Please design the board that closes the top of a glazed display case and keeps its sides apart.

Datum: the case's back plane and its middle. The sides are 18 mm plywood, with inner faces 872 mm apart. The front frame's rear face is at 350 mm, and a 6 mm back panel fills the first 6 mm. Two 3 x 20 screws come through that panel, 151 mm either side of the middle. Under the board's front edge sits a door stop, 28 mm high and 20 mm deep. Its two 4 x 40 screws come up from below, 18 mm either side of the middle and 340 mm from the back. The doors' magnets pull on the stop with about 24 N.

There is 150 mm of free height above. The room is heated, with humidity from 35 to 65 %. The inside is painted. 200 a year.

A solid board this deep would swell and shrink between the frame and the back, so I use 18 mm plywood. It is 872 x 344 mm and fills the space between the sides, the frame and the back panel.

Three dowels at each end, 50, 175 and 300 mm from the back plane, hold the sides and resist racking. Their holes are 8 mm wide and 20 mm deep, in the middle of the edge.

The stop's screws leave 12 mm to go into the board. Their 2.8 mm pilot holes are 13 mm deep, so 5 mm of wood stays closed above. Two 2.1 mm pilots in the rear edge take the back panel's screws.

The router cuts the outline and drills the face; the edge holes are drilled in a jig.

The model, in CadQuery:

```python
"""Ceiling, drawn upside down: the door stop's side is up. y = 0 is the case's back plane, z = 0 the middle of the thickness."""

import cadquery as cq

PANEL_T, BACK_T, FRAME_T = 18, 6, 22  # plywood panels and backs, beech frames
DOWEL_D = 8
DOWEL_EDGE = 20
DOWEL_IN = 50  # outer dowels, from the case's back plane and from the frame
SCREW = {"case": (4, 40), "back": (3, 20)}  # wood screws
UPPER_W, UPPER_D = 908, 372
STOP_H = 28
STOP_D = 20
STOP_SCREW_X = 18


def pilot(screw, through):
    """Diameter and depth of a screw's pilot hole."""
    d, length = SCREW[screw]
    return 0.7 * d, round(length - through + 1)


def spread(length):
    return DOWEL_IN, length / 2, length - DOWEL_IN


# Half the width, and the depth, between the case's sides and behind its frame
half, depth = UPPER_W / 2 - PANEL_T, UPPER_D - FRAME_T

panel = cq.Workplane("XY", origin=(0, -(BACK_T + depth) / 2, 0)).box(2 * half, depth - BACK_T, PANEL_T)

dowels = (
    cq.Workplane("YZ", origin=(-half, 0, 0))
    .pushPoints([(-y, 0) for y in spread(depth)])
    .circle(DOWEL_D / 2)
    .extrude(DOWEL_EDGE)
)

back_d, back_depth = pilot("back", BACK_T)
back_pilots = (
    cq.Workplane("XZ", origin=(0, -BACK_T, 0))
    .pushPoints([(s * UPPER_W / 6, 0) for s in (1, -1)])
    .circle(back_d / 2)
    .extrude(back_depth)
)

stop_d, stop_depth = pilot("case", STOP_H)
stop_pilots = (
    cq.Workplane("XY", origin=(0, STOP_D / 2 - depth, PANEL_T / 2))
    .pushPoints([(s * STOP_SCREW_X, 0) for s in (1, -1)])
    .circle(stop_d / 2)
    .extrude(-stop_depth)
)

result = panel.cut(dowels).cut(dowels.mirror("YZ")).cut(back_pilots).cut(stop_pilots)
```
